This part closes the aft end of an underwater motor and carries the shaft's thrust bearing. Datum: aft face of that bearing, forward positive, in mm.

The motor housing's aft face is at 29, where it is 62 across. Its bore is 55.5 from 29 to 36, then narrows over 2.5 to 54. Four countersunk M3 holes pass through it radially at 33.5, 90° apart. The motor windings start at 45, so stay behind them.

The bearing is 26 outside and 8 wide. The 10 mm shaft thickens to 14 ahead of it and has a circlip just behind it, 1 thick and 16.2 over its lugs. Behind that go two greased lip seals, 22 outside and 7 wide each. The propeller's washer is at -60.

Thrust is 190 N, ahead and astern. Water streams aft over the part into the propeller. It is salt, and the motor must stay dry. 1,000 a year.

Bearing, seals and housing fit must all share one axis, so I turn the part from 6061 bar and anodise it against salt.

The bearing sits in a 26.01 mm bore, between a shoulder behind and a circlip ahead, so it holds thrust both ways. The 22 mm seal bore runs from 0 to -18: 14 mm for the seals and 4 mm left for the shaft's circlip.

The spigot has two diameters. A 55.42 mm land carries four blind M3 threads under the housing's holes. Ahead of it, a 53.92 mm end carries an O-ring of 2 mm cord in a groove with a 50.8 mm root. In the 54 mm bore the cord is squeezed by 20%. Uncompressed it measures 54.8 mm, so it passes the screw holes in the 55.5 mm bore without being cut.

Outside, the body tapers from 58 to 50 mm and rounds off to a 29 mm tip, so that the flow closes in ahead of the propeller. Nine grooves, 1.5 mm wide, run round it.

CAD program (CadQuery, mm):

```python
"""Tail cone. Holds the rear bearing between a shoulder and a circlip, so that it takes the thrust both ahead and astern.
z runs forward along the shaft; the bearing's aft face, the brief's datum, lies at z = 114."""

import cadquery as cq

SPIGOT_PLAY = 0.08
POD_END = 143
POD_SCREW_Z = 147.5
TAIL_BORE, TAIL_FRONT, TAIL_ROOM, TAIL_FLOOR = 54, 158, 36, 125.5
LAND_D = 55.5
LAND_END = 150
TAIL_TIP, TAIL_TIP_D, TAIL_ROUND, TAIL_SHOULDER, TAIL_SHOULDER_D, TAIL_ROOT_D = 91, 29, 17, 106, 50, 58
RIBS, RIB_FIRST, RIB_PITCH, RIB_GAP, RIB_ROOT_D = 9, 101, 3.2, 1.5, 43
GROOVE_WIDTH = 2.8
GROOVE_DEPTH = 1.6
GROOVE_LAND = 2
JOURNAL_D = 10
HOUSING_PLAY = 0.01  # H7: the outer ring slides
REAR_BEARING = (10, 26, 8)
REAR_BEARING_Z = 114
BORE_CLIP = (27.2, 1.2, -2.8, -4.5)
CIRCLIP_PLAY = 0.1
REAR_SHOULDER = REAR_BEARING_Z + REAR_BEARING[2]
BORE_GROOVE_END = REAR_SHOULDER + BORE_CLIP[1] + CIRCLIP_PLAY
BAND_TAP = 6.5
SEAL, SEAL_Z = (10, 22, 7), 96  # DIN 3760


def o_ring_groove(bore, z):
    """Corners of an O-ring groove in a spigot that starts at z."""
    r, root = (bore - SPIGOT_PLAY) / 2, bore / 2 - GROOVE_DEPTH
    return [(r, z), (root, z), (root, z + GROOVE_WIDTH), (r, z + GROOVE_WIDTH)]


spigot, seat, seal = (TAIL_BORE - SPIGOT_PLAY) / 2, (REAR_BEARING[1] + HOUSING_PLAY) / 2, SEAL[1] / 2
land, clip, passage = (LAND_D - SPIGOT_PLAY) / 2, BORE_CLIP[0] / 2, JOURNAL_D / 2 + 0.5
tail = (
    cq.Workplane("XZ")
    .polyline([
        (TAIL_SHOULDER_D / 2, TAIL_SHOULDER), (TAIL_ROOT_D / 2, POD_END), (land, POD_END), (land, LAND_END - 0.3), (spigot, LAND_END + 0.5),
        *o_ring_groove(TAIL_BORE, TAIL_FRONT - GROOVE_LAND - GROOVE_WIDTH), (spigot, TAIL_FRONT - 1), (spigot - 0.5, TAIL_FRONT),
        (TAIL_ROOM / 2 + 0.5, TAIL_FRONT), (TAIL_ROOM / 2, TAIL_FRONT - 0.5), (TAIL_ROOM / 2, TAIL_FLOOR), (seat + 0.5, TAIL_FLOOR),
        (seat, TAIL_FLOOR - 0.5), (seat, BORE_GROOVE_END), (clip, BORE_GROOVE_END), (clip, REAR_SHOULDER), (seat, REAR_SHOULDER),
        (seat, REAR_BEARING_Z), (seal + 0.5, REAR_BEARING_Z), (seal, REAR_BEARING_Z - 1), (seal, SEAL_Z), (passage, SEAL_Z),
        (passage, TAIL_TIP), (TAIL_TIP_D / 2, TAIL_TIP),
    ])
    .radiusArc((TAIL_SHOULDER_D / 2, TAIL_SHOULDER), -TAIL_ROUND)
    .close()
    .revolve(360, (0, 0), (0, 1))
)

rib_gaps = (
    cq.Workplane("XZ")
    .pushPoints([(RIB_ROOT_D / 2, RIB_FIRST + k * RIB_PITCH) for k in range(RIBS)])
    .rect(10, RIB_GAP, centered=False)
    .revolve(360, (0, 0), (0, 1))
)
tail = tail.cut(rib_gaps)

screw_hole = cq.Workplane("YZ", origin=(LAND_D / 2, 0, POD_SCREW_Z)).circle(3 / 2).extrude(-BAND_TAP)
for k in range(4):
    tail = tail.cut(screw_hole.rotate((0, 0, 0), (0, 0, 1), 360 * k / 4))

result = tail
```
